This lid closes a sliding battery tray and holds four batteries down. Datum: middle of the tray, case underside; x right, y back, z up, mm.
- Tray sides x ±114.8. Its rims at z 70 have M3 threads at (±98, ±160.7); screw heads are 2.4 high.
- Battery tops lie at z 67.9, under 0.5 film and 6 mm foam that wants 25 to 40% squeeze.
- Battery rows fill x −94.8 to −0.8 and 18.8 to 112.8. The gaps left of each row must stay open, also when the module stands on its right side; at 3 g the lid's share is 78 N. Live battery tabs with their receptacles stand in both gaps at y −37.9 to −10.9 and 113.9 to 140.9, up to z 62.7; the lid must not touch them.
- Guides: webs at x ±118.8, overhead lips at z 77 with bumps down to z 74.4.
- Catches on the webs reach in to x ±115.6, top z 56.4, rear face y −130.7. They must stop the tray 200 forward until it is lifted 3, and let it back in unaided.
- 1,000 a year.

With film and a third of squeeze in the foam, the lid's underside belongs at z 72.4, which is 2.4 mm above the rims. Four dimples of that depth stand on the rims and also sink the screw heads flush, so nothing snags under the guides.

The sides fold down as skirts, 1.2 mm thick, in the 4 mm between tray and guide. They end 1 mm above the catches. One tooth under each skirt reaches 2.6 mm below the catch's top. Its front is steep and meets the catch after 200 mm; its back is a 14 mm ramp that rides up on the way in.

Twelve lanced lips, 10.5 mm high, reach 6 mm down beside the batteries and keep the gaps open. At 78 N on four of them the stress is small.

Material is 1.2 mm galvanised steel, unpainted because it rubs. It is turret punched upside down, so that lips and dimples form the same way.

The model, in FreeCAD:

```python
"""Tray lid. A tooth under each skirt stops the drawn tray at the guide's catch, until it is lifted over; going in, the tooth rides up by its ramp.
Here y = 0 lies 190.7 in front of the brief's datum: the middle of the tray is at y = TRAY_Y."""

import FreeCAD as App
import Part
from FreeCAD import Vector

T = 1.2
MID, BEND, ROUND = T / 2, 2 * T, 4  # middle of the sheet, outside radius of a bend, punched corners
FRAME_Y = 38.5
DIMPLE_D = 7.5
DIMPLE_H = 2.4
BATTERY = (94, 151, 65)
CHANNEL, PLAY, LINER_T = 18, 0.8, 0.5  # batteries vary by 1
ROW = BATTERY[0] + 2 * PLAY  # each row has its channel on its left, which is on top when the module stands on its right side
PAD = (20, 100, 6)
PAD_SQUEEZE = 2
TRAY_X, TRAY_L = CHANNEL + ROW + T, 2 * BATTERY[1] + 3 * PLAY
TRAY_Y, TRAY_END = FRAME_Y + TRAY_L / 2, FRAME_Y + TRAY_L + T
BATTERY_Z = 2 * T + LINER_T + BATTERY[2] / 2
LID_Z = BATTERY_Z + BATTERY[2] / 2 + PAD[2] - PAD_SQUEEZE + LINER_T
TRAY_Z, SKIRT_Z = LID_Z - DIMPLE_H, LID_Z - 15  # the lid stands on its dimples
LID_X, SKIRT_END, LID_SCREW_X, LID_SCREW_Y, LID_HOLE = TRAY_X + 2 * T, TRAY_END - 18, 98, TRAY_L / 2 + 8.5, 4.2
DIVIDER_L = 28
LID_LIP = 10.5
DIVIDER_Y = (-42, 10)
CATCH_Y = 60
CATCH_UP = 2.6
TOOTH_L = 5
TOOTH_RAMP = 14
CATCH_Z = SKIRT_Z - 1
DRAW = 200
BOTH = (-1, 1)
LID_SCREWS = [Vector(s * LID_SCREW_X, TRAY_Y + e * LID_SCREW_Y, TRAY_Z) for e in BOTH for s in BOTH]
MIDDLES = [e * (BATTERY[1] + PLAY) / 2 for e in BOTH]
DIVIDERS = [(x, s, middle + y) for x, s in ((-ROW, 1), (0, -1), (CHANNEL, 1)) for middle in MIDDLES for y in DIVIDER_Y]  # s: the side of the battery


def block(x, y, z):
    size = [abs(b - a) for a, b in (x, y, z)]
    return Part.makeBox(*size, Vector(min(x), min(y), min(z)))


def rounded_block(x, y, z, radius):
    box = block(x, y, z)
    edges = [e for e in box.Edges if e.BoundBox.YLength > 1 and e.CenterOfMass.z > max(z) - 0.01]
    return box.makeFillet(radius, edges)


x, tooth, tip = LID_X - MID, CATCH_Y + DRAW, CATCH_Z - CATCH_UP
skirt_y = (FRAME_Y + 2, SKIRT_END)

sheet_x, sheet_y = LID_X - BEND, LID_SCREW_Y + 9
lid = block((-sheet_x, sheet_x), (TRAY_Y - sheet_y, TRAY_Y + sheet_y), (LID_Z, LID_Z + T))
lid = lid.makeFillet(ROUND, [e for e in lid.Edges if e.BoundBox.ZLength > T / 2])

# the skirts, bent down from the sheet
outside = rounded_block((-LID_X, LID_X), skirt_y, (SKIRT_Z, LID_Z + T), BEND)
inside = rounded_block((T - LID_X, LID_X - T), skirt_y, (SKIRT_Z, LID_Z), BEND - T)
lid = lid.fuse(outside.cut(inside))

for s in BOTH:
    profile = [(tooth, SKIRT_Z), (tooth, tip), (tooth + TOOTH_L, tip), (tooth + TOOTH_L + TOOTH_RAMP, SKIRT_Z)]
    points = [Vector(s * x - MID, y, z) for y, z in profile]
    face = Part.Face(Part.makePolygon(points + points[:1]))
    lid = lid.fuse(face.extrude(Vector(T, 0, 0)))

# Lips, lanced out of the sheet, which keep the batteries out of the two channels.
for edge, s, y in DIVIDERS:
    span = (TRAY_Y + y - DIVIDER_L / 2, TRAY_Y + y + DIVIDER_L / 2)
    lid = lid.cut(block((edge, edge + s * LID_LIP), span, (LID_Z, LID_Z + T)))
    lid = lid.fuse(block((edge, edge - s * T), span, (LID_Z - LID_LIP, LID_Z)))

# dimples with flat tops, and their screw holes
dimple = Part.makeCone(DIMPLE_D / 2, DIMPLE_D / 2 + DIMPLE_H, DIMPLE_H)
hole = Part.makeCylinder(LID_HOLE / 2, 4 * T, Vector(0, 0, -2 * T))
for p in LID_SCREWS:
    lid = lid.fuse(dimple.translated(p))
    lid = lid.cut(dimple.translated(p + Vector(0, 0, T)))
    lid = lid.cut(hole.translated(p))

result = lid.removeSplitter()
Part.show(result)
```
